The cable box behind a robot's foot slips over a raised rectangle on the foot's back, 276 mm wide and 182 mm high with square corners. The box is of 2 mm sheet and has 0.5 mm of play all round the rectangle. Its edge stops 4.2 mm short of the flat face that surrounds the rectangle, and this gap must be sealed against dust and splashes to IP54. The screws pull sideways and barely press the box on, so the seal must close with little force. The mounting plate lies 10 mm below the rectangle. The flat face is bevelled at its two upper corners: each bevel runs from 147 mm beside the middle, 190 mm above the mounting plate, to 124 mm beside it, 208 mm above the plate. Service staff take the box off now and then. One seal per robot, 1,000 a year.

Little closing force and a 4.2 mm gap point to soft closed-cell foam, not solid rubber. It is 6 mm thick and is squeezed by 30 per cent. One side is self-adhesive, so it stays on the foot when the box comes off.

It is die-cut as one closed frame, because strips would leave four corner joints to leak. The inside is 0.2 mm larger than the rectangle on each side, which places it by itself.

The frame is 6.3 mm wide. The box's 2 mm edge lands 0.3 mm from its inner border and leaves 4 mm of foam outside, so the edge sinks into the foam and cannot slip off it. The outside measures 289 x 195 mm and stays 3.5 mm above the mounting plate.

At the two upper corners the foam overhangs the bevelled face by up to 2.4 mm. The box's corner lies 0.5 mm inside the face's edge. If the box sits 0.5 mm too high and 0.5 mm aside, the corner's tip passes that edge by 0.2 mm, but the 2.6 mm of sheet behind it, measured across the corner, still press on backed foam, so the seal closes.

CAD program (FreeCAD, mm):

```python
"""Box gasket."""

import FreeCAD as App
import Part
from FreeCAD import Vector

FOAM = 6
SPIGOT_HALF = 138
SPIGOT_LOW = 10
SPIGOT_TOP = 192
SPIGOT_ROUND = 0.3


def grown(by):
    """The spigot's outline grown by a distance, as a block as thick as the foam."""
    block = Part.makeBox(
        2 * (SPIGOT_HALF + by),
        SPIGOT_TOP - SPIGOT_LOW + 2 * by,
        FOAM,
        Vector(-SPIGOT_HALF - by, SPIGOT_LOW - by, 0),
    )
    uprights = [e for e in block.Edges if e.BoundBox.ZLength > FOAM / 2]
    return block.makeFillet(SPIGOT_ROUND + by, uprights)


result = grown(6.5).cut(grown(0.2))
Part.show(result)
```
